At the rear of a crawler's side beam, this part passes the driving wheel's load into the beam's two 10 mm walls, whose outer faces stand 90 mm to each side of the belt's middle, from 94 to 308 mm above the ground. A 20 mm plate that carries the drive meets it 83.5 mm inboard of the middle, from 82 to 325 mm up but for a hose notch from 156 to 300 mm, with 12 mm braces resting at heights of 136 and 304 mm, and a motor housing ends on it as far as 182 mm inboard; the peak is 24.5 kN forward at the belt's middle and 4,700 N m. Below it runs the muddy belt, 53 mm high with horns to 77 mm within 42 mm of the middle, whose feet slope from 62 mm high there down to the belt 75 mm out; stones lift it all by 25 mm, and four hoses in 3 mm edging cross between 27 and 65 mm inboard, 172 to 293 mm up. We need 300 a year.

I make it one laser-cut S355 plate, 20 mm thick like the drive's plate that it meets. The belt's pull acts 83.5 mm from that plate, so 24.5 kN gives 2,050 N m, which leaves as a couple of 12 kN on the two walls, 170 mm apart.

The plate is 276 mm wide and 240 mm high. It reaches 4 mm past the outer wall, as a ledge for the weld, and inboard to the end of the motor housing, which it closes. Its lower edge is 84 mm up, 6 mm clear of the lifted belt, but only 0.6 mm clear of the horns' feet beside the arch.

Over the horns it is cut away in an arch 110 mm wide that reaches 130 mm above the ground. That leaves 53 mm above the horns at rest and ends just under the lower brace. The hose opening is 54 × 132 mm with 15 mm corners, which fits hoses and edging; 36 mm of plate remains between it and the arch.

CAD program (CadQuery, mm):

```python
"""End plate. Closes the beam and the motor pocket, and arches over the track's horns.
X runs outward from the belt's middle, Y up from the ground; Z = 0 is the middle of the thickness."""

import cadquery as cq

WALL_T, WALL_IN = 10, 80
WALL_OUT = WALL_IN + WALL_T
END_T, END_Z = 20, (84, 324)
HORN_WAY_Z, HORN_WAY_W, HORN_WAY_CORNER = 130, 110, 15  # room for the horns when a stone lifts the track
POCKET_U = -182
WAY_CORNER = 15
END_WAY_AT = (-46, 232)
END_WAY = (54, 132)

plate = (
    cq.Workplane("XY", origin=(POCKET_U, END_Z[0], 0))
    .rect(WALL_OUT + 4 - POCKET_U, END_Z[1] - END_Z[0], centered=False)
    .extrude(END_T / 2, both=True)
)

# hose way
hose_way = (
    cq.Workplane("XY", origin=(*END_WAY_AT, 0))
    .box(*END_WAY, 2 * END_T)
    .edges("|Z")
    .fillet(WAY_CORNER)
)

horn_way = (
    cq.Workplane("XY", origin=(0, END_Z[0], 0))
    .box(HORN_WAY_W, 2 * (HORN_WAY_Z - END_Z[0]), 2 * END_T)
    .edges("|Z")
    .fillet(HORN_WAY_CORNER)
)

result = plate.cut(hose_way).cut(horn_way)
```
